This piece melts the filament in a 3D printer's head. It joins nozzle, throat, heater and temperature sensor, and it runs at up to 260 °C.

Take the point where nozzle and throat meet, on their common vertical axis, as datum. The throat has 5.5 of M6 thread above it, then a thin neck. The nozzle has 4.5 of M6 thread below it and a hexagon whose shoulder is at 6 below. The two must seal against each other, so the shoulder must not touch anything.

The heater is a cartridge, 6 in diameter and 20 long, 40 W, and must be replaceable. The sensor is an M3 stud with 3.5 of thread. All leads leave on the left or right side. An air duct stands 13 behind the axis and the heat sink is 9 above. In front there is room.

The block hangs on the throat and should heat up quickly. One per printer, 400 a year.

Fast, even heating asks for a small block of a good conductor: 6061 aluminium, sawn from flat bar, then drilled, reamed and tapped.

It is 10 high, centred on the joint. Throat and nozzle share one M6 thread right through, and the nozzle's shoulder stays 1 mm below the block, so the nozzle tightens on the throat.

The block is 20 wide, the heater's length, so no part of the cartridge glows in free air. The heater's bore is 6.05, set 8.5 ahead of the axis, which leaves 2.5 of metal to the thread. An M3 set screw from the front holds the heater.

The sensor screws in from the same side as the leads, 3 behind the axis and close to the melt. The block ends 6 behind the axis, 7 short of the duct.

At about 9.3 g it takes 9.3 x 0.9 x 190/40 = 40 s to warm by 190 K, without nozzle and losses.

The part in FreeCAD (millimetres):

```python
"""Heater block."""

import math
import FreeCAD as App
import Part
from FreeCAD import Vector

REAR = Vector(-1, 0, 0)
LEFT = Vector(0, -1, 0)
BLOCK_X = (-6, 16)
BLOCK_W = 20
BLOCK_H = 10
HEATER_X = 8.5
SENSOR_X = -3
HEATER_SEAT = 6.05
SENSOR_THREAD = 4.5


def drill_point(d):
    return d / 2 / math.tan(math.radians(59))


def hole(shape, d, mouth, way, depth, lead=0, point=False):
    """A hole from its mouth inward, with a lead-in chamfer and a drill's point if asked for."""
    shape = shape.cut(Part.makeCylinder(d / 2, depth, mouth, way))
    if lead:
        shape = shape.cut(Part.makeCone(d / 2 + lead, d / 2, lead, mouth, way))
    if point:
        shape = shape.cut(Part.makeCone(d / 2, 0, drill_point(d), mouth + way * depth, way))
    return shape


block = Part.makeBox(BLOCK_X[1] - BLOCK_X[0], BLOCK_W, BLOCK_H,
                     Vector(BLOCK_X[0], -BLOCK_W / 2, -BLOCK_H / 2))
block = block.cut(Part.makeCylinder(6 / 2, 2 * BLOCK_H, Vector(0, 0, -BLOCK_H)))  # M6
block = hole(block, HEATER_SEAT, Vector(HEATER_X, BLOCK_W / 2, 0), LEFT, BLOCK_W, 0.3)
block = hole(block, 3, Vector(BLOCK_X[1], 0, 0), REAR, BLOCK_X[1] - HEATER_X)  # M3
block = hole(block, 3, Vector(SENSOR_X, BLOCK_W / 2, 0), LEFT, SENSOR_THREAD)  # M3
block = hole(block, 2.5, Vector(SENSOR_X, BLOCK_W / 2, 0), LEFT, SENSOR_THREAD + 1, point=True)

result = block.removeSplitter()
Part.show(result)
```
